A robot's wrist joint has a plastic cover on a cast housing, and the seam between them must keep out dust and splashing water (IP54).

- The housing's rim is flat but tilted 20° from square to the joint's axis. Seen along that axis it is a circular ring of outer radius 40 mm and inner radius 35.5 mm.
- The cover stops 1.7 mm above the rim, measured square to it. Its edge is 2.5 mm wide and, seen along the axis, has the same outer radius as the rim, 40 mm. Three M3 screws hold it, so the seal must not push hard.
- Castings and cover may be a few tenths out of flat.
- The seal must stay on the housing when the cover is lifted, and must not show outside.
- 1,200 a year.

Solid rubber would need more force than three small screws in a plastic cover should give. Closed-cell foam takes up a few tenths of unevenness at low pressure and keeps water out. It comes in sheet with adhesive on one side, so it is die cut and stuck to the housing.

The sheet is 2.5 mm thick. Squeezed to 1.7 mm it loses 32 %.

A round rim cut at 20° is an ellipse, so both outlines are stretched by 1/cos 20° along the slope. Seen along the axis the radii are 39.7 and 36 mm. On the rim the gasket therefore lies 0.3 mm inside the outer edge and 0.5 mm clear of the inner edge. The cover's edge presses on at least 1.7 mm of its width.

Under a plain cover the gasket would show outside. The 1.7 mm gap is open all round, and the foam rises square to the rim, not along the axis: its top lies 1.7 × tan 20° = 0.6 mm down the slope from the cover's edge, and at the lowest point stands 0.3 mm out past it. No other outline of the gasket would close the gap from view, so the cover's designer is asked for a lip over it before the covers are moulded: 1.5 mm thick, with an inner radius of 41 mm seen along the axis, reaching 5 mm below the cover's edge, and joined to the cover by a ledge level with that edge.

The lip passes 1 mm outside the rim and ends 5 − 1.7 = 3.3 mm below it. A lip that ended just below the rim would still show the foam from a little way below, and a wrist is seen from every side. With this one, only an eye that looks up into the 1 mm slit can still find the foam. The gasket needs no change for it: at the lowest point it stays 1 − 0.3 = 0.7 mm clear of the lip.

The part in build123d (millimetres):

```python
"""Small gasket, drawn lying flat. Its underside, z = 0, goes on the housing's tilted rim; x runs up the slope, and the joint's axis crosses the rim's plane at the origin."""

import math
from build123d import *

JOINT_GAP = 0.5  # between a housing and what it turns
TRACK_UNDER = 0.1


class Joint:
    """Sizes that both modules share. z runs from the output to the cap, x along the branch."""
    blend = 4  # between barrel and branch
    bead, bead_high = 1, 7  # the rim under the cap
    band_t, ledge, stock = 2, 2, 1.5
    ring_n, ring_turn = 8, 22.5  # screws between modules
    gasket_t, gasket_gap = 2.5, 1.7  # foam, squeezed by a third
    slide_t, washer_t = 1.8, 0.5
    cap_wall, cap_boss, cap_rib, cap_grip, cap_crown, cap_skirt = 2.5, 8.6, 2.5, 3, 1.5, 2
    bearing_w, pilot, shield_t, clamp_t = 7, 2, 6.5, 2.5
    flex_wall, flex_sunk, air = 0.6, 1, 0.6
    collar_h, seal_lip, plate_play, wave_press = 3, 1.5, 0.1, 0.3
    brim_gland = 2, 1.15  # wide, deep
    slots, poles = 18, 16
    code_t, code_gap, reader_t, set_l = 3.5, 1, 1.2, 6
    steady_w, cup_wall = 4, 1.5  # the output tube's bearing and its cup
    bush_seat, bush_lip = 3, 2
    board_t, post, stud, post_af = 1.6, 15, 6, 5.5
    grommet_lip, grommet_groove, grommet_tight = 1.5, 1.5, 0.3

    def __init__(self):
        self.r = self.od / 2
        self.seat_d = self.band_d - 2 * self.band_t
        self.bore_r = self.socket_d / 2 - self.ledge
        self.spigot_d = self.socket_d - self.socket_fit
        self.flange_z = -self.end - JOINT_GAP - self.band_w  # underside of the output flange
        self.spline_z = -self.end + self.spline_t  # top of the circular spline
        self.nose_z = -self.end - self.nose_l
        self.hub_z = self.nose_z - 0.5  # floor of the output flange's recess for the nose
        self.track = self.journal - TRACK_UNDER
        self.race_z = self.spline_z + 1  # underside of the outer race
        self.seat_z = self.race_z + self.race_t + self.brim_t  # the reducer's seat
        self.plate_z = self.seat_z + self.plate_t  # floor of the bearing plate's seat
        self.front_z = self.plate_z + self.collar_h - self.bearing_w  # underside of the front bearing
        self.wave_z = self.front_z - self.wave_h
        self.stack_z = self.plate_z + 2 + self.winding
        self.stack_top = self.stack_z + self.stack
        self.deck_z = self.stack_top + self.winding + 1.5 + self.pilot  # seat of the end shield
        self.ring_z = min(self.seat_z + self.ring_t, self.deck_z)
        self.clamp_z = self.deck_z + self.shield_t  # top of the end shield and of the rear bearing
        self.rear_z = self.clamp_z - self.bearing_w
        self.brake_z = self.clamp_z + self.clamp_t
        self.flats_z = self.brake_z + 1.2
        self.code_z = self.brake_z + self.brake_h + 0.5
        self.reader_z = self.code_z + self.code_t + self.code_gap
        self.slow_z = self.reader_z + self.reader_t + self.code_gap  # underside of the output code ring
        self.steady_z = self.slow_z + self.code_t + 0.5
        self.tube_low, self.tube_top = self.flange_z - self.bush_seat, self.steady_z + self.steady_w
        self.cup_z = self.tube_top - 2  # where the cup's screws bear
        self.board_z = self.clamp_z + self.standoff
        self.boss_z = self.board_z + self.board_t + self.post
        self.shield_bore = self.stator_d - 2 * self.shoulder
        self.seam = Plane(origin=(0, 0, self.seam_z), x_dir=polar_xz(self.seam_slope), z_dir=polar_xz(self.seam_slope + 90))
        self.socket = Location(Plane(origin=(self.branch, 0, 0), x_dir=(0, 0, 1), z_dir=(1, 0, 0)))
        self.offset = self.end + JOINT_GAP + self.branch  # to the next housing's middle


class Small(Joint):
    """Axes 4 to 6."""
    name = "Small"
    od, wall, end = 78, 3.5, 46.5
    branch, branch_d = 53, 76
    band_d, band_w, band_bore, socket_d = 77, 9.5, 71.5, 65
    socket_fit = 0.02  # H7/h6
    seam_z, seam_slope = 40, 20
    cap_top, cap_d, cap_edge = 75, 74, 5.5
    post_r, post_turn = 30, 60  # cap screws
    bead_high = 4
    ring_m, ring_l, key_d, key_l, key_in = 3, 10, 3, 8, 5
    gear, gear_d, gear_pcd, gear_n, gear_m, gear_l = 14, 70, 64, 8, 3, 20  # hat-type strain wave unit
    race_d, race_bore, race_t, brim_t = 55, 38, 12.5, 2
    spline_d, spline_t, spline_pcd, spline_m, spline_l = 50, 6, 44, 3, 20
    flex_d, brim_bore, cam_d = 36, 48, 25
    stator_d, stack, winding, gap_d, rotor_bore, rim, shoulder = 50, 8, 4, 35, 26, 1.6, 0.6  # frameless motor 50 x 8
    journal, bearing_d, shaft_bore, flats, waist = 20, 32, 15, 17.5, None  # bearings 6804
    clip_t, clip_groove, clip_slot, clip_lug, clip_b, clip_gap = 1.2, 19, 1.3, 4, 2.6, 3.6  # DIN 471
    wave_bore, wave_t, wave_h = 26.4, 0.4, 1.6
    seal_d, seal_w, nose_seal_d = 28, 4, 26
    nose_l, nose_lead = 5.5, 2.2  # the shaft past the housing's end, and how far under size its tip is: DIN 3760
    brim_ring, spline_ring, spline_gland = (52, 1.5), (37.1, 0.6), (0.8, 0.45)  # O-rings: bore, cord; groove: wide, deep
    plate_d, plate_t, plate_hub = 56.5, 7, 33
    ring_t, inner_d, deck_pcd, eased = 30, None, 57, 0
    shield_d, slot_w, slot_x, trough = 69, 13, 18.5, None
    brake_d, brake_h, brake_pcd, brake_m, brake_l = 46, 15, 40, 2.5, 25
    code_d, tube_d, tube_bore, steady_bore, steady_d = 33, 14, 11, 17, 23  # bearing 6703
    standoff, board_d, grip_x, grip_mouth, motor_gate = 35, 69, 27, 9, (28.5, -14.5, -27)
    grommet_hole, grommet_d = 12, 16
    wire, signal, phase, lane = 1.8, 2.2, 1.4, 2.5  # cable diameters and their pitch
    rated, peak = 14, 36  # N m: the gear's limits; the motor could give 17 and 49


def polar(r, angle):
    return r * math.cos(math.radians(angle)), r * math.sin(math.radians(angle))


def polar_xz(angle):
    x, z = polar(1, angle)
    return x, 0, z


S = Small()
j = S

with BuildPart() as part:
    with BuildSketch():
        for r, mode in ((j.r + j.bead - 0.3, Mode.ADD), (j.r - j.wall + 0.5, Mode.SUBTRACT)):
            Ellipse(r / math.cos(math.radians(j.seam_slope)), r, mode=mode)
    extrude(amount=j.gasket_t)

result = part.part
```
